Two of these go into each hand-cranked roll swager, 300 a year, each driving an overhung die. Distances run back from the frame's front face. The die, with a 40 mm bore and a 12 mm wide key, lies from -33 to -7 mm. A loose sleeve fills -7 to 4 mm. A spherical roller bearing, 45 mm bore, sits from 4 to 40 mm. A gear with a 55 mm bore, a 32.1 mm hub and a 16 mm wide key runs between there and 72.5 mm. Needle rollers without an inner ring run on the shaft from 72.5 to 97.5 mm, at 50 mm diameter; nothing may stand out behind them. One M10 screw with a washer at the front has to clamp die, sleeve and bearing ring together. The rolling force is 100 kN at the die's middle, with 540 N m of torque.

Bending decides the steel. The die's middle is 42 mm in front of the bearing's, so 4.2 kN m acts on the 45 mm seat: about 470 MPa, taking the bearing's push as a point load. The needles also need a hard track. Case-hardened 16MnCr5, ground after hardening, serves both.

The gear seat is the largest step, and its front shoulder at 40 mm is what the M10 screw clamps against. The die seat's shoulder stands 0.5 mm behind the die, and the shaft's end 0.5 mm behind the die's front face, so neither takes the clamp.

The shoulders have ground fillets of 0.8, 1.5 and 1 mm rather than reliefs, which would cut into loaded sections. The bearing seat is 0.03 mm oversize for a press fit, with a 2 mm long lead-in. The keyseats have rounded bottom edges and stop short of the shoulders. An M4 thread in the front one holds the die key down.

The part in FreeCAD (millimetres):

```python
"""Roll shaft, along z. z = 0 lies in the frame's front face and z runs forward, so a distance y back from that face is z = -y."""

import math

import FreeCAD as App
import Part
from FreeCAD import Vector

PLAY = 0.04
SLIP = 0.03
SMALL_EDGE = 0.5
TAP_DEPTH = {4: (9, 11), 5: (13, 15), 6: (11, 13), 8: (14, 17), 10: (19, 23), 12: (25, 29)}  # thread, drill
FRONT_T = 40
GAP = 32.5
REAR_T = 25
REAR_Y = FRONT_T + GAP
BACK_Y = REAR_Y + REAR_T
FLOAT = 0.2  # end play
ROLL_GEAR_BORE = 55
MAIN_BEARING = (45, 100, 36)
MAIN_EDGE = 1.5
ROLL_NEEDLE = (50, 62, 25)  # NK 50/25
INNER_PRESS = 0.03
KEY_PRESS = 0.03
PASS_Y = -20
DIE_W = 26
DIE_BORE = 40
DIE_FRONT, DIE_BACK = PASS_Y - DIE_W / 2, PASS_Y + DIE_W / 2
SHAFT_END = 1
DIE_KEY = (12, 10, 21, 6)
GEAR_KEY = (16, 10, 26, 6)
KEY_THREAD = (5.6, 6.8)
KEY_CORNER = 2.6
KEYWAY_R = 0.5
GEAR_Y = FRONT_T + GAP / 2
DIE_KEY_Y, GEAR_KEY_Y = PASS_Y + 1, GEAR_Y - 0.5  # the die key stands back, so that the die starts on the shaft first
ROLL_FILLETS, PRESS_LEAD = (0.8, MAIN_EDGE, 1), (0.35, 2)  # at the three shoulders; the lead-in for the main bearing, radial and along
ROLL_STEP_Y = REAR_Y - ROLL_FILLETS[2] - FLOAT
DIE_STEP_Y = DIE_BACK + 0.5  # this shoulder stands back, so that the die bears on the sleeve alone
ROLL_SHAFT = [(DIE_BORE - PLAY, DIE_FRONT + 0.5, DIE_STEP_Y), (MAIN_BEARING[0] + INNER_PRESS, DIE_STEP_Y, FRONT_T),
              (ROLL_GEAR_BORE - SLIP, FRONT_T, ROLL_STEP_Y), (ROLL_NEEDLE[0] - PLAY, ROLL_STEP_Y, BACK_Y - 0.5)]


def tap_drill(d):
    return {4: 3.3, 5: 4.2, 6: 5, 8: 6.8, 10: 8.5, 12: 10.2}[d]


def profile_edges(points):
    """Straight edges through points given as (radius, z)."""
    return Part.makePolygon([Vector(r, 0, z) for r, z in points]).Edges


def tapped(d, depths=None):
    """A blind thread below z = 0."""
    thread, drill = depths or TAP_DEPTH[d]
    core = tap_drill(d)
    edges = profile_edges([(0, 0), (d / 2, 0), (d / 2, -thread), (core / 2, -thread),
                           (core / 2, -drill), (0, -drill - 0.3 * core), (0, 0)])
    return Part.Face(Part.Wire(edges)).revolve(Vector(0, 0, 0), Vector(0, 0, 1), 360)


def keyseat(d, size, y):
    """Where a key stands on its shaft."""
    return App.Placement(Vector(d / 2 - size[3], 0, -y), App.Rotation(Vector(0, 1, 0), 90))


def roll_keyseat(d, key, y):
    """P9 wide."""
    length, width = key[2] + FLOAT, key[0] - KEY_PRESS
    seat = Part.makeBox(length, width, key[1], Vector(-length / 2, -width / 2, 0))
    seat = seat.makeFillet(KEY_CORNER, [e for e in seat.Edges if e.BoundBox.ZLength > 1])
    floor = min(seat.Faces, key=lambda f: f.CenterOfMass.z)
    seat = seat.makeFillet(KEYWAY_R, floor.Edges)
    seat.Placement = keyseat(d, key, y)
    return seat


def shoulder_fillet(x, z, r, side):
    """Fillet between radius x and the shoulder at z; side is 1 in front of the shoulder, -1 behind it."""
    k = r * (1 - math.sqrt(0.5))
    return Part.Arc(Vector(x, 0, z + side * r), Vector(x + k, 0, z + side * k), Vector(x + r, 0, z)).toShape()


def roll_shaft_section():
    """Half of it, as (radius, z)."""
    (die, front, first), (seat, _, second), (gear, _, third), (race, _, rear) = [(d / 2, -a, -b) for d, a, b in ROLL_SHAFT]
    r1, r2, r3 = ROLL_FILLETS
    edges = profile_edges([(0, rear), (race - SHAFT_END, rear), (race, rear + SHAFT_END), (race, third - r3)])
    edges.append(shoulder_fillet(race, third, r3, -1))
    edges += profile_edges([(race + r3, third), (gear - SMALL_EDGE, third), (gear, third + SMALL_EDGE),
                            (gear, second), (seat + r2, second)])
    edges.append(shoulder_fillet(seat, second, r2, 1))
    edges += profile_edges([(seat, second + r2), (seat, first - PRESS_LEAD[1]), (seat - PRESS_LEAD[0], first),
                            (die + r1, first)])
    edges.append(shoulder_fillet(die, first, r1, 1))
    edges += profile_edges([(die, first + r1), (die, front - SHAFT_END), (die - SHAFT_END, front),
                            (0, front), (0, rear)])
    return Part.Face(Part.Wire(edges))


part = roll_shaft_section().revolve(Vector(0, 0, 0), Vector(0, 0, 1), 360)
for d, key, y in ((DIE_BORE, DIE_KEY, DIE_KEY_Y), (ROLL_GEAR_BORE, GEAR_KEY, GEAR_KEY_Y)):
    part = part.cut(roll_keyseat(d, key, y))
key_thread = tapped(4, KEY_THREAD)
key_thread.Placement = keyseat(DIE_BORE, DIE_KEY, DIE_KEY_Y)
part = part.cut(key_thread)
part = part.cut(tapped(10).translated(Vector(0, 0, -ROLL_SHAFT[0][1])))

result = part
Part.show(result)
```
